In a folding drone arm's hinge, a sprung acetal cam in the arm's root pushes up against a part that must stay still under the body's frame; that part is wanted here, 120,000 a year. The frame is glass-filled nylon, 1.6 mm thick. A 2.95 mm pin passes through it, and the pin's 6.6 mm head lies on top. The acetal cam has three lobes at 120°, 2 mm high, between radii of 2.5 and 3.85 mm, each with an 11° crest and 38° ramps. Its crests stand 1.2 to 1.3 mm below the frame at both ends of the fold, and are to be pushed down to 3 mm below it midway. The force is 32 N at the ends and 54 N midway, and folding takes about 0.25 N m. The part also centres the arm's root, whose bore is 8.15 mm just below the frame.

With 54 N on three narrow crests, the contact pressure is about 24 MPa when they meet fully. Steel against acetal suits that sliding pair. The helical ramps would be slow to machine, and 120,000 a year pays for a mould, so the cam is metal injection moulded in stainless steel and tumbled.

Its lobes repeat the mating ones: three, 2 mm high, with 38° ramps. They stand on a 1 mm disc, so the acetal crests stop 0.2 to 0.3 mm short of it and the ramps keep pressing at both ends of the fold. The 8 mm outside is the arm's journal, with a taper at the lobes' tips to enter the bore.

A three-sided key, 1.5 mm high, presses into the frame and takes the folding torque. Its flats lie 2.25 mm from the axis, which leaves 0.7 mm of wall round the 3.05 mm bore. Its corners reach 3.3 mm, just covered by the pin's head. It ends 0.1 mm below the frame's top, so the head cannot bear on it.

CAD program (build123d, mm):

```python
"""Fixed cam. z = 0 lies on the crests of its lobes."""

import math
from build123d import *

CUT, KEEP = Mode.SUBTRACT, Mode.INTERSECT
LEAD_IN = 0.3
FRAME_Z = 44.2
PIN_D = 3
FIXED_CAM_D = 8
CAM_Z = 41.2
CAM_LIFT = 2
CAM_LOBES = (60, 180, 300)
CAM_CREST, CAM_RAMP, CAM_INNER = 11, 38, 2.5  # degrees of each lobe's top and of each of its ramps, and the lobes' inner radius
CAM_KEY = (2.25, 1.2, 1.5)


def polar(radius, degrees, about=(0, 0)):
    return about[0] + radius * math.cos(math.radians(degrees)), about[1] + radius * math.sin(math.radians(degrees))


def rod(start, end, d, d_end=None):
    """A cylinder or cone between two points."""
    way = Vector(end) - Vector(start)
    plane = Plane(start, z_dir=way)
    return Solid.make_cylinder(d / 2, way.length, plane) if d_end in (None, d) else Solid.make_cone(d / 2, d_end / 2, way.length, plane)


def lead_in(at, z, d):
    """The chamfer at the mouth of a bore that opens upward."""
    return rod((*at, z + 0.1), (*at, z - LEAD_IN - 0.2), d + 2 * LEAD_IN + 0.2, d - 0.4)


def spot(axis, level, u, v):
    """A point on a plane square to an axis; u and v are the other two coordinates in the order x, y, z."""
    return Vector({"x": (level, u, v), "y": (u, level, v), "z": (u, v, level)}[axis])


def belt(circles, axis="z", level=0):
    """The closed outline that runs anticlockwise round circles (u, v, r): r is negative in a hollow and 0 at a sharp corner."""
    runs = []
    for (u0, v0, r0), (u1, v1, r1) in zip(circles, circles[1:] + circles[:1]):
        way = math.atan2(v1 - v0, u1 - u0) - math.pi / 2 + math.asin((r0 - r1) / math.hypot(u1 - u0, v1 - v0))
        runs.append((way, *(spot(axis, level, u + r * math.cos(way), v + r * math.sin(way)) for u, v, r in ((u0, v0, r0), (u1, v1, r1)))))
    edges = []
    for (u, v, r), (way_in, _, arrive), (way_out, leave, to) in zip(circles, runs[-1:] + runs, runs):
        if r:
            middle = way_in + math.copysign(((way_out - way_in) * math.copysign(1, r)) % math.tau, r) / 2
            edges.append(Edge.make_three_point_arc(arrive, spot(axis, level, u + r * math.cos(middle), v + r * math.sin(middle)), leave))
        edges.append(Edge.make_line(leave, to))
    return Wire(edges)


def stack(axis, *levels):
    """A ruled loft through (level, circles)."""
    return Solid.make_loft([belt([(*c, 0)[:3] for c in circles], axis, level) for level, circles in levels], ruled=True)


def turned(profile, about=(0, 0)):
    """A body of revolution about an upright axis, from (r, z) corners."""
    return Solid.revolve(Face(Wire.make_polygon([(about[0] + r, about[1], z) for r, z in profile])), 360, Axis((*about, 0), (0, 0, 1)))


def cam_key(play=0):
    """Three flats, one of them toward +x."""
    flat, corner, _ = CAM_KEY
    return [(*polar(2 * (flat - corner), a), corner + play) for a in CAM_LOBES]


def cam_lobes(z, way, turn):
    """Three lobes with helical ramps, standing on the face at z."""
    steps = 4
    ramp = [(CAM_CREST / 2 + CAM_RAMP * k / steps, CAM_LIFT * (1 - k / steps)) for k in range(steps + 1)]
    stations = [(-a, high) for a, high in ramp[::-1]] + ramp
    return [Solid.make_loft([Wire.make_polygon([(*polar(r, lobe + turn + a), z + way * h) for r, h in ((CAM_INNER - 0.1, -0.3), (4.6, -0.3), (4.6, high), (CAM_INNER, high))]) for a, high in stations], ruled=True)
            for lobe in CAM_LOBES]


top = FRAME_Z - CAM_Z
end = top + CAM_KEY[2]
with BuildPart() as cam:
    add(rod((0, 0, CAM_LIFT), (0, 0, top), FIXED_CAM_D + 4))
    add(cam_lobes(CAM_LIFT, -1, 0))
    add(turned([(0, -0.1), (FIXED_CAM_D / 2 - LEAD_IN, -0.1), (FIXED_CAM_D / 2, 0.5), (FIXED_CAM_D / 2, top + 1), (0, top + 1)]), mode=KEEP)
    add(stack("z", (top, cam_key()), (end - LEAD_IN, cam_key()), (end, cam_key(-0.2))))
    add([rod((0, 0, -1), (0, 0, 6), PIN_D + 0.05), lead_in((0, 0), end, PIN_D - 0.2)], mode=CUT)

result = cam.part
```
